Close the outer end of a track-carrying roller so that mud and water stay off its axle nut and bearing. The cap turns with the roller and carries no load beyond stones and splashes.

Zero is the roller's outer end face, which is 110 mm across; depths run inward. The steel roller has a bore of 51.98 mm, open to a depth of 53. A ball bearing fills it from 38 to 53, and a nut 30 mm across flats stands from 14 to 38. The M20 axle end reaches on to a depth of 11.2. Axle, nut and the bearing's inner ring do not turn with the cap, so it must not touch them. Outside, keep within 25 mm of the roller's face: the fixed rim of the track's side plate passes 28.5 mm from it.

The cap comes off only when the bearing is changed. Make 160 a year.

The first 14 mm of the bore lie ahead of the nut. I use them for a press-fit spigot of 52.04 mm, 0.06 mm over the bore, so the cap needs no screws.

A 40 mm recess hollows the spigot right down to the face. The axle end reaches 2.8 mm into it and stays 11.2 mm clear of its floor, with 10 mm to spare all round. The ring that remains is 6 mm thick.

The face is a 74 mm disc, 5 mm thick. It stops the cap at the right depth and covers the joint by 11 mm all round, while staying well inside the roller's 110 mm tread.

6061-T6 turns quickly and is strong enough for stones and splashes. Spigot and recess are cut first, in one chucking, then the face.

The model, in FreeCAD:

```python
"""Carrier cap. z = 0 is the roller's outer end face and z runs outward, so the brief's depths are negative here."""

import FreeCAD as App
import Part
from FreeCAD import Vector

B6205 = (25, 52, 15)


def spin(*profile):
    """Revolves radii and heights about the z axis."""
    points = [Vector(r, 0, z) for r, z in profile]
    face = Part.Face(Part.makePolygon(points + points[:1]))
    return face.revolve(Vector(0, 0, 0), Vector(0, 0, 1), 360)


d = 74
seat = B6205[1]
lead = 1

outside = (seat + 0.04) / 2
bore = (seat - 12) / 2

result = spin(
    (bore + lead, -14),
    (outside - lead, -14),
    (outside, -14 + lead),
    (outside, 0),
    (d / 2 - lead, 0),
    (d / 2, lead),
    (d / 2, 5 - lead),
    (d / 2 - lead, 5),
    (0, 5),
    (0, 0),
    (bore, 0),
    (bore, -14 + lead),
)
Part.show(result)
```
